- Job: one of a pair that holds the lower eye of a head-lift actuator on a robot's welded frame.
- Datum: middle of the top face of a 25 mm square steel cross tube. The two cheeks stand on the tube's two flanks.
- Actuator eye: 24 wide, 20 across, on a 6 mm pin whose axis lies 20 above the datum, square to the flanks.
- The actuator's gearbox starts 15 above the pin and overhangs both cheeks.
- The pin's retaining clips sit 33.2 apart.
- On each side a sloping plastic wall starts 10 from the middle, 30 below the datum, and rises outward at 45°.
- Load: 300 N at most along the actuator, up or down, shared by the pair.
- Indoors, dry. The frame is coated after welding.
- 48 a year.

The cheek ties a pin to a tube flank, so a flat plate is enough. It is laser cut from 4 mm S235, which welds to the steel frame and is coated with it. Two plates on a 25 mm tube measure 33 over their outsides, just inside the clips' 33.2, and leave the 24 mm eye 0.5 on each side.

The plate is 30 wide and 50 high. It overlaps the tube's flank by 18 for the weld and ends 12 above the pin, 3 short of the gearbox. Its lower end clears the sloping wall.

Stress is no issue: 150 N on a 6 × 4 bearing area is 6 MPa. Alignment is. Welding pulls the plates, so the 6.1 hole is drilled through both cheeks in line after welding. Sheet and tube can scatter by more than the 0.2 that the clips leave, so where the cheeks then measure over 33.1 across their outsides, they are filed flat down to that, over their full width from the top edge to 8 below the pin's axis, because the clips slide on from the side. The hole and that part of both outsides are masked from the coat: 0.08 of it would close the hole to 5.94, too tight for the pin. Corners are rounded to 4.

The part in OpenSCAD (millimetres):

```openscad
// Lift cheek.
//
// The origin lies on the pin's axis, 20 above the brief's datum, in one face of the plate; x runs along the tube, y up, z through the plate.

$fn = 96;

FLOOR_T = 4;
SEAT_Z = 945;
LIFT_PIN_Z = SEAT_Z + 20;
PIN_HOLE = 6.1;

eps = 0.01;

module window(x, y, radius) {
    offset(r = radius)
        offset(delta = -radius)
            translate([x[0], y[0]])
                square([x[1] - x[0], y[1] - y[0]]);
}

module flat_lift_cheek() {
    window([-15, 15], [SEAT_Z - 18 - LIFT_PIN_Z, 12], 4);
}

difference() {
    linear_extrude(height = FLOOR_T)
        flat_lift_cheek();
    translate([0, 0, -eps])
        cylinder(d = PIN_HOLE, h = FLOOR_T + 2 * eps);
}
```
